Design the ground runner for one side of a spraying drone; there are two per craft, 200 a year.

Datum is its middle. Two leg feet hold it in 20 mm bores, 28 mm long, centred 66 mm to each side, each with an M3 screw from the outer side. Outboard of the feet it wears foam sleeves, 40 mm across, cut to suit, and these touch the ground. The feet's soles are 13.5 mm below the runner's axis.

The other runner is 702 mm away, and the craft should be about as hard to tip forward as sideways. Packed length may not exceed 900 mm. Loaded, the craft rests 109 N on each half of the runner, and a hard landing triples that. It lies in wet stubble and fertiliser, against aluminium feet.

Tipping sets the length. The half track is 351 mm, so I saw the tube to 750 mm, 375 mm each way, which also stays inside the packed length.

It is glass-fibre epoxy with its fibres mostly lengthwise, good for at least 300 MPa in bending. It is 19.9 mm outside for the 20 mm bores and 17 mm inside, and doesn't corrode the aluminium feet. At rest the ground pushes about 144 mm beyond a foot: 109 × 0.144 = 15.7 N m, or 43 MPa.

A hard landing makes that 3 × 43 = 129 MPa, which the tube bears without help from the feet, whose soles are 20 − 13.5 = 6.5 mm off the ground. A drop test is still to prove it. Two 3.2 mm holes, one through each foot's outer side, stop the tube from sliding or turning. They lie near the neutral line.

Tipping sets the material too. Sideways the craft resists with 436 × 0.351 = 153 N m. Forward, the front soles land only 80 mm from the middle and give 436 × 0.08 = 35 N m, so each tube must add (153 − 35) / 2 = 59 N m, or 163 MPa. Phenolic laminate won't bear that, as even the hard landing's 129 MPa is too much for it. The glass-fibre epoxy does, with 300 / 163 = 1.8 times the strength needed.

CAD program (FreeCAD, mm):

```python
"""The runner, a glass-fibre epoxy tube along z from one end: its middle is at z = 375, and +x is its outer side."""

import FreeCAD as App
import Part
from FreeCAD import Vector

TUBE_D, TUBE_WALL = 20, 1.5  # nominal; the outside is TUBE_PLAY less across
TUBE_PLAY = 0.1
SKID_L = 750
LEG_Y = 66
X = Vector(1, 0, 0)


def both(width):
    return -width / 2, width / 2


def cut_tube(d, wall, length, bores):
    tube = Part.makeCylinder(d / 2, length)
    inside = Part.makeCylinder(d / 2 - wall, length)
    return tube.cut(inside).cut(bores)


ARM_PIN_D = 3.2
SKID_BORES = [
    Part.makeCylinder(ARM_PIN_D / 2, 3, Vector(TUBE_D / 2, 0, SKID_L / 2 + y), -X)
    for y in both(2 * LEG_Y)
]

result = cut_tube(TUBE_D - TUBE_PLAY, TUBE_WALL - TUBE_PLAY / 2, SKID_L, SKID_BORES)
Part.show(result)
```
